A pipette's counter window needs a frame that holds its clear pane in the handle, carries the dial's index mark at top centre and can be prised out from below. The handle's recess is 10.4 x 30.2 mm with 1.6 mm corners, its floor curved at 10.4 mm radius about the pipette's axis and its rim at about 11.75 mm; at the middle of its lower edge a pry notch, 2.6 mm wide, reaches 0.6 mm further down and is as deep as the recess; through the floor goes an opening 10.4 mm wide and 23.4 mm tall, centred 1.3 mm above the recess's middle, with the wall's inner face at 9.26 mm radius and digit rings turning behind at 8 mm. The pane, centred on that opening, is 1.35 mm thick and about 6.0 x 24.2 mm in front, spreading inward at 15° a side; 30,000 frames a year are wiped with ethanol and autoclaved at 121 °C.

The pane is wider behind than in front, so a frame with a matching opening can trap it against the recess's floor without glue. The opening has the same 15° flanks and 0.05 mm of gap a side. The frame is 10.2 x 30 mm, 0.1 mm clear all round, and 1.35 mm thick, which brings it level with the pane and the handle.

Two legs, 5 mm tall and 0.9 mm thick, go through the handle's opening at mid-height. Their barbs catch about 0.45 mm behind the wall, and their backs slope so that prising releases them. The rings leave little depth: the legs end 0.4 mm short of them and are only about 2 mm long. Such short snaps need a material that bends far without breaking, so the frame is injection moulded in plain PP, and the slim side bars can twist with the legs.

A triangle sunk 0.3 mm at the top centre marks the index.

CAD program (CadQuery, mm):

```python
"""Window surround."""

import cadquery as cq

play = 0.1
window_w = 10.2
window_h = 30
window_r = 1.5
face_r = 11.75
ledge_r = 10.4
pane_up, pane_w, pane_h, pane_bevel = 1.3, 6, 24.4, 15
barb_y = -7.3


def outside_of(radius, outline):
    """What an outline on the front plane covers of a shell from radius outward."""
    return (
        cq.Workplane("XZ")
        .placeSketch(outline)
        .extrude(13)
        .cut(cq.Workplane("XY").cylinder(400, radius))
    )


def bevelled(gap):
    """The window's outline, wider inward so that the surround holds it."""
    outline = (
        cq.Sketch()
        .rect(pane_w + 1.3 + gap, pane_h + 1.3 + gap)
        .vertices()
        .fillet(1.6)
    )
    return (
        cq.Workplane("XZ", origin=(0, -9, pane_up))
        .placeSketch(outline)
        .extrude(3.2, taper=pane_bevel)
    )


x = window_w / 2
outline = cq.Sketch().rect(window_w, window_h).vertices().fillet(window_r)

# index mark
mark = (
    cq.Workplane("XZ", origin=(0, -(face_r - 0.3), window_h / 2 - 0.6))
    .transformed(rotate=(0, 0, -90))
    .polygon(3, 2 * 0.8)
    .extrude(1)
)

# snap legs
legs = (
    cq.Workplane("XY")
    .polyline([
        (x - 0.9, -10),
        (x, -10),
        (x, barb_y - 0.4),
        (x + 0.55, barb_y - 0.03),
        (x + 0.55, barb_y + 0.1),
        (x, barb_y + 0.6),
        (x - 0.8, barb_y + 0.1),
    ])
    .close()
    .extrude(2.5, both=True)
    .mirror("YZ", union=True)
)

surround = (
    outside_of(ledge_r, outline)
    .intersect(cq.Workplane("XY").cylinder(window_h + 1, face_r))
    .cut(bevelled(play))
    .cut(mark)
    .union(legs)
)

result = surround
```
